The electronics cabinet of a field robot must keep out dust and splashing water to IP54. Its lid needs a seal.

- The cabinet's walls are 2 mm sheet, 490 × 560 mm outside. Their top edges are bare and lie in one plane.
- The lid's flat underside is held 6.5 mm above those edges by four pillars, which also carry any load on the lid.
- The lid's rim turns down round the walls and leaves 492 × 562 mm inside.
- The pillars are 14 mm across, centred 160 mm to each side of the middle, 212 mm behind it and 208 mm ahead.
- The folded sheet may be a millimetre out of true. The lid is opened for service and must seal again.
- 20 a year.

The gap is fixed by the pillars, so the seal's thickness alone decides how far it is squeezed. I take 10 mm soft closed-cell rubber foam, such as EPDM; open cells would soak up water and let it through. Closed to 6.5 mm it is squeezed by 3.5 mm, about a third. If the sheet is a millimetre out, 2.5 mm of squeeze remains.

The seal is one closed frame cut from sheet, so there are no joints at the corners where water could enter. At 20 a year, the wasted middle costs less than joining strips with care.

Outside it measures 492 × 562 mm, so the lid's rim centres it while the glue sets. The band is 12 mm wide. The wall's edge presses only a 2 mm line, 1 mm in from the outside; the rest gives the glue a broad face. The inner edge stays some 15 mm clear of the pillars.

The part in FreeCAD (millimetres):

```python
"""Lid seal."""

import FreeCAD as App
import Part
from FreeCAD import Vector

CAB_L = 490
CAB_W = 560
LID_GAP = 1
SEAL_T = 10
SEAL_BAND = 12


def slab(x, y, z, r):
    """A block between the limits x, y and z, its upright edges rounded to r."""
    block = Part.makeBox(x[1] - x[0], y[1] - y[0], z[1] - z[0], Vector(x[0], y[0], z[0]))
    upright = [e for e in block.Edges if abs(e.Vertexes[0].Z - e.Vertexes[1].Z) > 1e-6]
    return block.makeFillet(r, upright)


def about(size, centre=0):
    return centre - size / 2, centre + size / 2


outer, inner = [
    slab(about(CAB_L + 2 * more), about(CAB_W + 2 * more), (-SEAL_T, 0), 2)
    for more in (LID_GAP, LID_GAP - SEAL_BAND)
]
seal = outer.cut(inner)

result = seal
Part.show(result)
```
